- **Function:** reach into the door of a wafer pod and turn its latch by 90°. Two keys work side by side in each load port's door.
- **Datum:** the port door's front face.
- **Pod, to SEMI E62:** a 5 mm stem with a 13 x 4 mm head that lies 6 to 10 mm in front of the datum.
- **Door:** 12 mm thick, with a recess 16 mm across and 2.1 mm deep in front. Behind it sits a flanged polymer bush of 6 mm bore, from 3 to 13 mm behind the datum. Nothing but stem and head may stand proud of the face.
- **Lever:** 6 mm bore, from 13.1 to 21.1 mm behind the datum. A 2.5 mm pin crosses it at 17.1 mm, parallel to the head's length.
- **Torque:** the latch needs 1.7 N m. If one key jams, the stalled drive puts 380 N x 20 mm = 7.6 N m on it.
- **Setting:** clean air beside open wafers; no rust, no flaking coat.
- **Yearly need:** 160.

The pod's standard fixes the stem at 5 mm, so the material has to supply the strength.

- **Material:** 17-4PH stainless, aged to H1025 and passivated. A jam twists the stem with 16 x 7600 / (π x 5³) = 310 MPa. An annealed stainless yields in shear at about 140 MPa; this one holds to about 580.
- **Process:** turned from bar, because all but the head is round. The head is then milled and the cross hole reamed.
- **Shank 5.96:** it runs in the 6 mm bush with 0.04 of play. Its end tapers to 5.2, to find bush and lever.
- **Flange 15 x 2:** it lies flush in the door's recess and stops the key from being pushed in. The lever behind the bush stops it from coming out.
- **Cross hole 2.5:** it lies 17.1 behind the face, in the middle of the lever. The pin carries the torque and fixes the head's angle to the lever, which a clamped round shank could lose.

CAD program (OpenSCAD, mm):

```openscad
/* Latch key. */

$fn = 96;

KEY_PIN = [2.5, 16];             // diameter, length
KEY_PIN_Z = 5.1;
KEY_HEAD = [13, 4, 6, 10, 1.5];  // width, depth, bottom, top, corner radius
PORT_DOOR_T = 12;

// A rectangular pad with rounded corners, from z0 to z1.
module slab(w, h, z0, z1, r) {
    translate([0, 0, z0])
        linear_extrude(z1 - z0)
            offset(r = r)
                square([w - 2 * r, h - 2 * r], center = true);
}

// SEMI E62 key; z = 0 is the door's face
difference() {
    union() {
        rotate_extrude()
            polygon([
                [0, -21], [2.6, -21], [2.98, -20.3], [2.98, -2], [7.5, -2],
                [7.5, 0], [2.5, 0], [2.5, 6], [0, 6]
            ]);
        slab(KEY_HEAD[0], KEY_HEAD[1], KEY_HEAD[2], KEY_HEAD[3], KEY_HEAD[4]);
    }
    translate([0, 0, -PORT_DOOR_T - KEY_PIN_Z])
        rotate([0, 90, 0])
            cylinder(d = KEY_PIN[0], h = 6, center = true);
}
```
